- Pulls a dryer rotor's hollow shaft against its motor; tightened to 20.3 N m with a 1/4 inch hexagon key from the rotor's side.
- Datum: the hollow shaft's near end. Its bore is 12 mm across and 27 mm deep, then narrows in a 60° cone to an 8.1 mm passage. Shaft and end cap are 57.5 mm long together.
- The motor's 5/16-18 UNC female thread starts at 59 mm; at least 8 mm must engage.
- Backed off, the bolt must lie wholly inside shaft and cap, and stay there by itself.
- No water may pass it, however hard it is tightened. O-ring available: 9.5 x 1.5 mm.
- The mating thread is stainless steel; no galling.
- Deionised water, up to 80 °C. Quantity 100 yearly.

With friction of 0.15, 20.3 N m gives a pull of 8.7 kN. Over the thread's 33.8 mm² that is 257 MPa before any twist, too much for annealed 316L at 170 MPa. 17-4PH, hardened to 38 HRC after turning and broaching, carries it easily. Hardness alone does not keep it from galling in the stainless thread, so the bolt's thread and cone are coated with PFPE grease before each tightening. The friction of 0.15 counts on that grease at both, and the O-ring keeps the water away from it.

The bolt is 53 mm long. Seated, it reaches 11 mm past the start of the thread, about 10 mm of it engaged behind the end chamfer. Backed off by 14 mm, it is hidden at both ends.

The head is 11.8 mm across with a 60° cone that fits the bore's seat. The O-ring sits in a groove round the head, 9.6 mm across and 2 mm wide. Its squeeze, (1.5 − 1.2)/1.5 = 20%, comes from the bore and not from the torque, and its friction holds the loose bolt. The socket is 5 mm deep, with a pilot hole 6 mm deep that leaves room for broaching chips.

CAD program (FreeCAD, mm):

```python
"""Drawbolt. z = 0 is the socket end of its head; seated, that lies 17.2 mm inside the hollow shaft's near end."""

import FreeCAD as App
import Part
from FreeCAD import Vector
from math import cos, pi, radians, sin, tan

EDGE = 0.5
SEAL_BORE = 12
SEAL_BORE_DEPTH = 27
SEAT_ANGLE = 60  # the cone that takes the drawbolt's pull
BOLT_D = 7.85
BOLT_L = 43
BOLT_CHAMFER = 1
CENTRE_D, CENTRE_DEPTH = 2.3, 2
HEAD_D, HEAD_H = SEAL_BORE - 0.2, 10
SOCKET_AF, SOCKET_DEPTH, PILOT_D, PILOT_DEPTH = 6.4, 5, 6.4, 6  # 1/4 inch key
GROOVE_D, GROOVE_W, GROOVE_Z = 9.6, 2, 2.5


def seat_z(d):
    """Where the drawbolt's seat is d across, from the hollow shaft's near end."""
    return SEAL_BORE_DEPTH + (SEAL_BORE - d) / 2 / tan(radians(SEAT_ANGLE / 2))


top = HEAD_H + BOLT_L
profile = [
    # pilot hole
    (0, PILOT_DEPTH),
    (PILOT_D / 2, PILOT_DEPTH),
    (PILOT_D / 2, 0),
    # head and its groove
    (HEAD_D / 2 - EDGE, 0),
    (HEAD_D / 2, EDGE),
    (HEAD_D / 2, GROOVE_Z - GROOVE_W / 2),
    (GROOVE_D / 2, GROOVE_Z - GROOVE_W / 2),
    (GROOVE_D / 2, GROOVE_Z + GROOVE_W / 2),
    (HEAD_D / 2, GROOVE_Z + GROOVE_W / 2),
    (HEAD_D / 2, HEAD_H),
    # seat and shank
    (BOLT_D / 2, HEAD_H + seat_z(BOLT_D) - seat_z(HEAD_D)),
    (BOLT_D / 2, top - BOLT_CHAMFER),
    (BOLT_D / 2 - BOLT_CHAMFER, top),
    # centre
    (CENTRE_D / 2, top),
    (0, top - CENTRE_DEPTH),
]
points = [Vector(r, 0, z) for r, z in profile]
bolt = Part.Face(Part.makePolygon(points + points[:1])).revolve(Vector(0, 0, 0), Vector(0, 0, 1), 360)

# hexagon socket
corner_r = SOCKET_AF / 2 / cos(pi / 6)
corners = [Vector(corner_r * cos(i * pi / 3), corner_r * sin(i * pi / 3), 0) for i in range(6)]
socket = Part.Face(Part.makePolygon(corners + corners[:1])).extrude(Vector(0, 0, SOCKET_DEPTH))
bolt = bolt.cut(socket).removeSplitter()

result = bolt
Part.show(result)
```
